- A lengthwise bearer in the hidden steel frame of a robot's serving tray, two to a tray and eight to a robot: 16,000 a year.
- It is joined at both ends to the inner faces of frame tubes, 362 mm apart and 10 mm high.
- Height available: the 10 mm between the tray's moulded top and its bottom sheet.
- At worst the tray's whole 10 kg stands on the middle of this one piece. The tray should not visibly sag.
- After joining, the frame goes through plating baths and must not carry liquid out with it.

Only 10 mm of height is available, so I use all of it with a flat rectangular tube, 20 x 10 x 1 mm in S235, sawn square to 362 mm and welded in. The weld beads on top and bottom are ground flush, as no height is left for them.

With 100 N at mid-span the moment is 100 x 362 / 4 = 9 N m. The tube's 172 mm³, with its round corners counted, sees 53 MPa. It sags about 0.55 mm even if the ends are taken as free to turn, and the welds reduce that. A solid bar of the same outline would be less than twice as stiff for over three times the weight.

Welding closes both ends, and plating liquid would then stay inside. A 3 mm hole in the lower wall, 12 mm from each end, lets it drain. There the bending is 0.6 N m if the ends are free to turn and at most 3.9 N m if the welds hold them rigid, under half of the 9 N m above, so the holes cost no useful strength.

The part in CadQuery (millimetres):

```python
"""Tray rail. Runs between the inner faces of two frame tubes"""

import cadquery as cq

REAR, FRONT = -1, 1
EDGE = {REAR: (212, 112, 55, 210, 314), FRONT: (200, 128, 50, 210, 314)}
LIMITER_PROUD = 1
TRAY_PLAY = 2
TRAY_TUBE = (20, 10, 1.5)
TRAY_TUBE_WALL = 1
VENT_D = 3
END_PLATE_T = 3
FRAME_REACH = (EDGE[REAR][0] + EDGE[FRONT][0] - TRAY_PLAY) / 2 - LIMITER_PROUD - END_PLATE_T


def tray_tube(half):
    """The frame's tube, lying flat along X."""
    wide, high, r = TRAY_TUBE
    outer = cq.Workplane("XY").box(2 * half, wide, high).edges("|X").fillet(r)
    inner = (
        cq.Workplane("XY")
        .box(2 * half, wide - 2 * TRAY_TUBE_WALL, high - 2 * TRAY_TUBE_WALL)
        .edges("|X")
        .fillet(r - TRAY_TUBE_WALL)
    )
    return outer.cut(inner)


RAIL_HALF = FRAME_REACH - TRAY_TUBE[0]
RAIL_VENTS = [(sx * (RAIL_HALF - 12), 0) for sx in (-1, 1)]

vents = (
    cq.Workplane("XY", origin=(0, 0, -TRAY_TUBE[1] / 2))
    .pushPoints(RAIL_VENTS)
    .circle(VENT_D / 2)
    .extrude(TRAY_TUBE_WALL)
)
rail = tray_tube(RAIL_HALF).cut(vents)

result = rail
```
